- While a vacuum gripper is off its robot, it hangs by this piece in a stand. The stand's hooks will be made to suit.
- It sits on the gripper's front plate, which is 159 mm wide, 25 mm high and 3 mm thick.
- Datum: the middle of the plate's top edge. Two M4 button-head screws, 16 mm long, pass through at 28 mm to each side and 8 mm down.
- Behind the front plate, the screws enter threads 9 mm deep.
- The piece must stay within the front plate's outline.
- Load: the gripper's weight, about 3 kg, set down by hand many times a day. Its centre of mass lies some 65 mm behind the front plate.
- Hooks rub on it, and the rest of the gripper is black, so it should be easy to see.
- 5,000 a year.

About 30 N hangs on two M4 screws, so strength decides nothing. The bar needs a ledge for the hooks, a gap behind it for their lips, enough length to hang level, and a surface that lasts.

It is a bar of 70 x 12 mm, cut by laser from 10 mm 6061 plate. Behind its middle 40 mm, a gap 5 mm deep is milled from edge to edge, and the 5 mm in front of the gap are the ledge. The screws' heads are sunk by 5 mm. With the other 5 mm of the bar and the front plate under their heads, the 16 mm screws enter their threads by 8 mm, and don't touch bottom.

Without the gap, the gripper would fall off its hooks: 30 N at 65 mm behind the front plate, about 2 N m, tips it back off a plain ledge. The hooks therefore get an upturned lip, 4 mm thick and 10 mm high, that stands in the gap with 1 mm of play. Over that height the 2 N m press on the lips with about 200 N, which is still little for the bar and its screws. Spacers behind a flat bar would make the same gap, but they are two more pieces and need longer screws.

The two holes are 4.5 mm and 56 mm apart. Beyond them, 4.75 mm remains at each end, and 2.75 mm beyond the 8.5 mm recesses for the heads. The corners are rounded to 2 mm, so they don't catch on the hooks or on a hand.

The bar is anodised and left bright. Paint would soon rub off under the hooks, and the bright strip shows on the black gripper where to hang it.

The part in CadQuery (millimetres):

```python
"""Parking bar. y points up, and the origin lies 57 mm above the middle of the front plate's top edge; z = 0 is the bar's back."""

import cadquery as cq

CLEAR = {3: 3.4, 4: 4.5, 5: 5.5, 6: 6.6, 8: 8.5}
MASTER_T = 38
MATE_T = 10
MATE_NECK = 9
CUP_PLATE_Z = -(MASTER_T + MATE_T + MATE_NECK)
GRIP_T = 16
FRONT_SCREW_PITCH = 56
PARKING_BAR = (70, 12, 5)  # the gripper hangs by it in its stand while it is off the arm
HOOK_GAP = (40, 5)  # behind the bar, for the lips of the stand's hooks: length, depth
HEAD_RECESS = 8.5  # the screws' heads are sunk as deep as the gap, so that 16 mm screws still reach

AIR_Z = CUP_PLATE_Z - GRIP_T / 2
FRONT_POINTS = [(k * FRONT_SCREW_PITCH / 2, AIR_Z) for k in (-1, 1)]


def parking_blank():
    return (
        cq.Workplane("XY", origin=(0, AIR_Z, 0))
        .box(*PARKING_BAR[:2], PARKING_BAR[2] + HOOK_GAP[1], centered=(True, True, False))
        .edges("|Z")
        .fillet(2)
    )


hook_gap = cq.Workplane("XY", origin=(0, AIR_Z, 0)).box(
    HOOK_GAP[0], 2 * PARKING_BAR[1], HOOK_GAP[1], centered=(True, True, False)
)

result = (
    parking_blank()
    .cut(hook_gap)
    .faces(">Z")
    .workplane(origin=(0, 0, 0))
    .pushPoints(FRONT_POINTS)
    .cboreHole(CLEAR[4], HEAD_RECESS, HOOK_GAP[1])
)
```
